The left arm of a toy robot is a hollow case in two halves that traps a claw. Design the outer half; 100,000 a year.

Datum: shoulder axis, on the plane where the halves meet; u forward, v up, w outward, in mm.
- The inner half's edge follows a ball of radius 10 at the origin and a forearm from u = 12.5 to 38 and v = 0 to -16. A link joins them, with its top at v = -1 and its underside on the line from (u, v) = (2, -7) to (16.5, -11). The forearm's lower rear corner is cut off by 5 x 5.
- It has two screw sockets at (u, v) = (0, 0) and (24, -8), 5.2 inside and 7.8 outside, standing 1 past the joint plane. Screws of 2.3 x 7 come through them and reach w = 5.4.
- The claw's shank is centred on v = -8: a neck 8.4 wide and 8 high between u = 36.3 and 38.1, and behind it a head 12.2 wide and 8 high, back to u = 28.6.

Children swing the arm by the claw, whose tip is at u = 66, against 0.03 N m of friction. It must survive a 900 drop.

Moving the arm takes only 0.03 N m / 66 mm = 0.45 N at the claw's tip, so the drop and rough handling set the strength. A 1.5 mm ABS shell, closed into a box by the other half, is the starting point.

The forearm is 7.8 mm deep, which leaves 0.2 mm beside the claw's head. The 1.5 mm end wall drops into the 1.8 mm neck of the shank, through an opening with 0.1 mm of play at the neck's sides. Above and below the neck, the draft leaves 0.08 mm at the joint plane but only 0.01 mm at the opening's bottom, where a slightly tall neck would jam; the opening must be made 0.2 mm higher before the mould is cut. The claw is then locked in every direction without a screw of its own.

Two 5 mm bosses start at the joint plane and enter the other half's sockets by 1 mm, so they align the halves as well as hold them. Their 6.2 mm pilot holes give the screws 5.4 mm of grip, more than twice their diameter.

The ball is 8.6 mm deep. A raised plate, two studs on it and a strip on the forearm are decoration.

The part in build123d (millimetres):

```python
"""Left arm outer. In the program x is w, y is -u and z is v."""

import math
from functools import cache
from build123d import *

THIN = 1.5
DRAFT = 1
PILOT_D, CLEAR_D, BOSS_D, WELL_D, TUBE_D, SEAT = 1.95, 2.6, 5, 5.1, 7.8, 1.6
ORING_GAP = 1.7
ORING_SEAT = 0.3
TORSO_X = 41.3
ARM_X = 51
BALL_R = 10
BALL_OUT = 8.6
SHOULDER_BAND, SHOULDER_BAND_W, SHOULDER_BAND_H = (20, 150), 5.2, 0.3  # a raised plate over the ball, between these angles from behind
FOREARM_U, FOREARM_END, FOREARM_H, FOREARM_W = 12.5, 38, 16, 7.8
CUFF_U, CUFF_END, CUFF_H, CUFF_W = 35, 46, 24, 9.6
ARM_PEG_R, ARM_FLANGE_R, ARM_FLANGE_T, SHOULDER_WALL, ARM_SCREW_U = 6.3, 8, 2.6, 3.8, 24
ARM_TAIL_R, ARM_TAIL_X = 4.1, 22.6  # the tail of the inner half's peg, which this half doesn't have
DRILL_NECK_R = 6.5
CLAW_TANG_W = 8.4
CLAW_TANG_H = 8
ARM_RING_R = round(ARM_PEG_R - ORING_SEAT)
X, Y, Z = Vector(1, 0, 0), Vector(0, 1, 0), Vector(0, 0, 1)
CUT, KEEP = Mode.SUBTRACT, Mode.INTERSECT


def sin(angle):
    return math.sin(math.radians(angle))


def cos(angle):
    return math.cos(math.radians(angle))


def tan(angle):
    return math.tan(math.radians(angle))


def polar(radius, angle, centre=(0, 0)):
    return centre[0] + radius * cos(angle), centre[1] + radius * sin(angle)


def outline(*points):
    """A face through corners (x, y), rounded corners (x, y, radius) and arcs through ("via", x, y)."""
    spots = [Vector(*p[1:]) if p[0] == "via" else Vector(*p[:2]) for p in points]
    path = []
    for k, (point, spot) in enumerate(zip(points, spots)):
        if point[0] == "via" or len(point) == 2:
            path.append((point[0] == "via", spot))
            continue
        a, b = (spots[k - 1] - spot).normalized(), (spots[(k + 1) % len(spots)] - spot).normalized()
        half, radius = a.get_angle(b) / 2, point[2]
        path += [(False, spot + a * (radius / tan(half))), (True, spot + (a + b).normalized() * (radius / sin(half) - radius)), (False, spot + b * (radius / tan(half)))]
    edges = []
    for k, (bent, spot) in enumerate(path):
        next_bent, following = path[(k + 1) % len(path)]
        if bent:
            edges.append(Edge.make_three_point_arc(path[k - 1][1], spot, following))
        elif not next_bent:
            edges.append(Edge.make_line(spot, following))
    face = Face(Wire(edges))
    return face if face.normal_at().Z > 0 else -face


def oblong(x0, x1, y0, y1, radius=0):
    return outline(*[(x, y, radius) if radius else (x, y) for x, y in ((x0, y0), (x1, y0), (x1, y1), (x0, y1))])


def section(*points):
    """A half section of (radius, height) points, to revolve about z."""
    return Plane.XZ * outline(*points)


def turned(*points):
    return Solid.revolve(section(*points), 360, Axis.Z)


def drafted(face, plane, depth, draft=DRAFT):
    """A sketch on a plane, raised by depth (sunk if that is negative); it narrows by the draft, or widens if that is negative."""
    if not draft:
        return plane * Solid.extrude(face, Z * depth)
    far = face.outer_wire().offset_2d(-abs(depth) * tan(draft), kind=Kind.INTERSECTION)
    return plane * Solid.make_loft([face.outer_wire(), Pos(0, 0, depth) * far], ruled=True)


def at_x(x):
    """The sketch plane of (y, z) at x."""
    return Plane.YZ.offset(x)


def rod(d, start, way, length, draft=DRAFT):
    """A round bar of diameter d at its start, which widens along its way by the draft."""
    plane = Plane(start, z_dir=way)
    return Solid.make_cone(d / 2, d / 2 + length * tan(draft), length, plane) if draft else Solid.make_cylinder(d / 2, length, plane)


def pilot(mouth, way, depth):
    """The hole of a tapping screw, with its lead-in."""
    r = PILOT_D / 2
    return Plane(mouth, z_dir=way) * turned((0, 0), (r + 0.3, 0), (r, 0.4), (r - depth * tan(0.7), depth), (0, depth))


def well(meet, way, length):
    """The inside of a screw tube, from the face where it meets its boss: socket, screw hole, and the well for head and driver."""
    socket = BOSS_D / 2 + 0.1
    return Plane(meet, z_dir=way) * turned((0, -1), (socket + 0.2, -1), (socket, 0), (CLEAR_D / 2, 0), (CLEAR_D / 2, SEAT), (WELL_D / 2, SEAT), (WELL_D / 2 + length * tan(0.55), length), (0, length))


def within(body, shapes):
    """Those parts of bosses and ribs that lie inside a body."""
    with BuildPart() as kept:
        add(shapes)
        add(body, mode=KEEP)
    return kept.part


OUTER = 1
ARM_FACE = ARM_X - TORSO_X  # from the arm's seam to the torso's side
ARM_FLANGE = ARM_FACE + SHOULDER_WALL + ORING_GAP
TOOL_V = -FOREARM_H / 2


def arm_block(points, width, way, inset, bevel):
    """One half of a block of the arm, from its (u, v) outline."""
    shape = outline(*[(-u, v, *radius) for u, v, *radius in points])
    with BuildPart() as block:
        add(drafted(Face(shape.outer_wire().offset_2d(-inset, kind=Kind.INTERSECTION)) if inset else shape, at_x(0), way * (width - inset)))
        if bevel:
            chamfer(block.edges().group_by(Axis.X)[-1 if way > 0 else 0].filter_by(lambda e: abs(e.tangent_at().Y) > 0.99), bevel - 0.6 * inset)
    return block.part


def shoulder_ball(inset, way):
    r, w = BALL_R - inset, (BALL_OUT if way == OUTER else ARM_FACE) - inset
    ball = [(0, 0), (r, 0), (r - 0.4, w - 0.5, 5.6 - inset), (3.8, w - 0.5), (3.4, w), (0, w)] if way == OUTER else [(0, 0), (r, 0), (r - 0.4, w, 1.8 - inset), (0, w)]
    return Plane((0, 0, 0), z_dir=X * way) * turned(*ball)


@cache
def arm_body(inset, way, cuff):
    with BuildPart() as body:
        add(shoulder_ball(inset, way))
        add(arm_block([(2, -1), (FOREARM_U + 4, -1), (FOREARM_U + 4, -11), (2, -7)], 5.6, way, inset, 0))
        add(arm_block([(FOREARM_U, 0), (FOREARM_END + 2 * cuff, 0), (FOREARM_END + 2 * cuff, -FOREARM_H), (FOREARM_U + 5, -FOREARM_H), (FOREARM_U, 5 - FOREARM_H)], FOREARM_W, way, inset, 2))
        if cuff:
            top, bottom = TOOL_V + CUFF_H / 2, TOOL_V - CUFF_H / 2
            with BuildPart(mode=Mode.PRIVATE) as block:
                add(arm_block([(CUFF_U, top), (CUFF_END, top), (CUFF_END, bottom), (CUFF_U, bottom)], CUFF_W, way, inset, 0))
                fillet(block.edges().group_by(Axis.X)[-1 if way > 0 else 0].filter_by(lambda e: abs(e.tangent_at().Y) > 0.99), 4.5 - inset)
            add(block.part)
    return body.part


def tool_hole(way, cuff):
    """Half of the hole in the wrist that the tool's neck lies in."""
    if cuff:
        return rod(2 * DRILL_NECK_R + 0.15, (0, -CUFF_END - 1, TOOL_V), Y, 3.2, 0)
    half = CLAW_TANG_H / 2 + 0.1
    return drafted(oblong(-FOREARM_END - 1, 2.2 - FOREARM_END, TOOL_V - half, TOOL_V + half), at_x(-way), way * (CLAW_TANG_W / 2 + 1.1), 0)


ARM_SCREWS = [(0, 0), (-ARM_SCREW_U, TOOL_V)]


def arm_peg():
    """The shoulder's peg: a thick root, the journal, the ring's seat, the flange and the tail."""
    face, seat, back, end = ARM_FACE, ARM_FLANGE - ORING_GAP, ARM_FLANGE + ARM_FLANGE_T, ARM_X - ARM_TAIL_X
    return Plane((0, 0, 0), z_dir=-X) * turned(
        (0, face - 2.4), (BALL_R - 1, face - 2.4), (BALL_R - 1, face - 1), (ARM_PEG_R + 1, face), (ARM_PEG_R, face, 0.5), (ARM_PEG_R, seat), (ARM_RING_R, seat + ORING_SEAT), (ARM_RING_R, ARM_FLANGE - 0.03),
        (ARM_FLANGE_R, ARM_FLANGE + 0.03), (ARM_FLANGE_R - 0.1, back), (ARM_RING_R, back), (ARM_TAIL_R + 0.05, end - 3), (ARM_TAIL_R, end - 0.3), (ARM_TAIL_R - 0.3, end), (0, end))


way = OUTER
cuff = False

with BuildPart() as half:
    add(arm_body(0, way, cuff))
    wedge = outline((0, 0), *[polar(2 * BALL_R, angle) for angle in (SHOULDER_BAND[0], 90, SHOULDER_BAND[1])])
    add(within(shoulder_ball(-SHOULDER_BAND_H, way), drafted(wedge, at_x(0), way * SHOULDER_BAND_W, 2)))
    for angle in (-18, 6):  # the shoulder's studs run on to the seam
        add(Plane((0, *polar(BALL_R + SHOULDER_BAND_H - 0.9, 90 + angle)), z_dir=X * way) * turned((0, 0), (1.5, 0), (1.4, 3.6, 1.3), (0, 3.6)))
    add(arm_body(THIN, way, cuff), mode=CUT)
    add(tool_hole(way, cuff), mode=CUT)
    if way == OUTER:
        add(within(arm_body(THIN / 2, way, cuff), [rod(BOSS_D, (0, y, z), X, 12) for y, z in ARM_SCREWS]))
        add([pilot((0, y, z), X, 6.2) for y, z in ARM_SCREWS], mode=CUT)
        add(drafted(oblong(-FOREARM_END + 6, -FOREARM_U - 7, TOOL_V - 1.6, TOOL_V + 1.6, 1), at_x(FOREARM_W - 0.2), 0.7, 20))  # a raised strip
    else:
        add([rod(TUBE_D, (1, y, z), -X, width + 0.3, 0.55) for (y, z), width in zip(ARM_SCREWS, (ARM_FACE, FOREARM_W))])
        add(arm_peg())
        add([well((0, y, z), -X, ARM_X) for y, z in ARM_SCREWS], mode=CUT)

result = half.part
```
